Inside a sealed housing, two 172 g pump motors hang from the ceiling, 3.5 mm of plastic (0.17 W/mK) with pool water of up to 35 °C above it, and a part is needed that holds them and passes on the 7 W that the running one loses; 50,000 a year. From the ceiling's centre the room is 104 x 108 mm with 24 mm corners and a 1.75 mm radius at its edge; the shafts stand at (16, -34) and (-16, 34), each motor with a 13 mm boss, 4 mm high, whose end enters a 1.2 mm deep recess in the ceiling, and two M3 holes 12.5 mm to either side along x, and a torque of up to 0.07 N m. Holes for 2.9 mm screws open in the ceiling at ±(29, 32) and ±(44, -8), and two ribs (y = -23 and -11, x from -54.5 to -6.5) and two 9 mm cups at (39, 39) and (45, 24) hang down from it.

The plastic ceiling is the bottleneck for the heat, so area counts most. I fill the room with a plate of 100 x 104 mm, which stays clear of the rounded edge, and cut away only one notch for the ribs and one for the cups. About 83 cm² remain against the ceiling. 7 W then cost 7 x 0.0035 / (0.17 x 0.0083) = 17 K, so the plate runs near 52 °C in the warmest water.

Aluminium spreads the heat well, and 5052 sheet blanks cleanly. At 3 mm it takes the M3 countersinks, 1.75 mm deep, with metal left under the heads. The heads must be sunk, because the plate has to lie flat.

Two 13.2 mm holes pass the motors' bosses. Four 3.4 mm holes take the screws that draw the plate up to the ceiling. It is flat, so one progressive die pierces, countersinks and blanks it.

CAD program (FreeCAD, mm):

```python
"""Motor plate."""

import FreeCAD as App
import Part
from FreeCAD import Vector

SIDES = (1, -1)
CLEAR_D = 3.4
PAD_RIB_X = -30.5
PAD_RIB_L = 48
PAD_RIB_YS = (-23, -11)
MOTOR_PLATE_PLAN, MOTOR_PLATE_T, MOTOR_PLATE_NOTCH, SINK_D = (50, 52, 22), 3, (33.5, 18), 6.9
MOTOR_X = 16
MOTOR_Y = -34
MOTOR_BOSS_D = 13
MOTOR_HOLES = 25
VOLUTE_SCREWS = [(s * x, s * y) for s in SIDES for x, y in ((29, 32), (44, -8))]

MOTORS = [(s * MOTOR_X, s * MOTOR_Y) for s in SIDES]
MOTOR_SCREWS = [(x + s * MOTOR_HOLES / 2, y) for x, y in MOTORS for s in SIDES]


def upright_edges(shape):
    """The edges that run through the plate's thickness."""
    return [e for e in shape.Edges if e.BoundBox.ZLength > MOTOR_PLATE_T / 2]


def make_motor_plate():
    """Notched for the ceiling's ribs and cups. The motors hang under z = 0; the countersunk face, z = 3, lies against the ceiling."""
    half_x, half_y, radius = MOTOR_PLATE_PLAN
    plate = Part.makeBox(2 * half_x, 2 * half_y, MOTOR_PLATE_T, Vector(-half_x, -half_y, 0))
    plate = plate.makeFillet(radius, upright_edges(plate))
    smooth = [e.CenterOfMass for e in upright_edges(plate)]

    rib_l = PAD_RIB_L + 3
    rib_w = PAD_RIB_YS[1] - PAD_RIB_YS[0] + 5
    rib_corner = Vector(PAD_RIB_X - rib_l / 2, sum(PAD_RIB_YS) / 2 - rib_w / 2, -1)
    plate = plate.cut(Part.makeBox(rib_l, rib_w, MOTOR_PLATE_T + 2, rib_corner))
    plate = plate.cut(Part.makeBox(40, 40, MOTOR_PLATE_T + 2, Vector(*MOTOR_PLATE_NOTCH, -1)))

    corners = [
        e for e in upright_edges(plate)
        if all(e.CenterOfMass.distanceToPoint(other) > 0.1 for other in smooth)
    ]
    plate = plate.makeFillet(2, corners)

    holes = []
    for x, y in MOTORS:
        holes.append(Part.makeCylinder(MOTOR_BOSS_D / 2 + 0.1, MOTOR_PLATE_T + 2, Vector(x, y, -1)))
    for x, y in VOLUTE_SCREWS + MOTOR_SCREWS:
        holes.append(Part.makeCylinder(CLEAR_D / 2, MOTOR_PLATE_T + 2, Vector(x, y, -1)))
    for hole in holes:
        plate = plate.cut(hole)

    sink_depth = (SINK_D - CLEAR_D) / 2
    for x, y in MOTOR_SCREWS:
        plate = plate.cut(
            Part.makeCone(CLEAR_D / 2, SINK_D / 2, sink_depth, Vector(x, y, MOTOR_PLATE_T - sink_depth))
        )
    return plate


result = make_motor_plate()
Part.show(result)
```
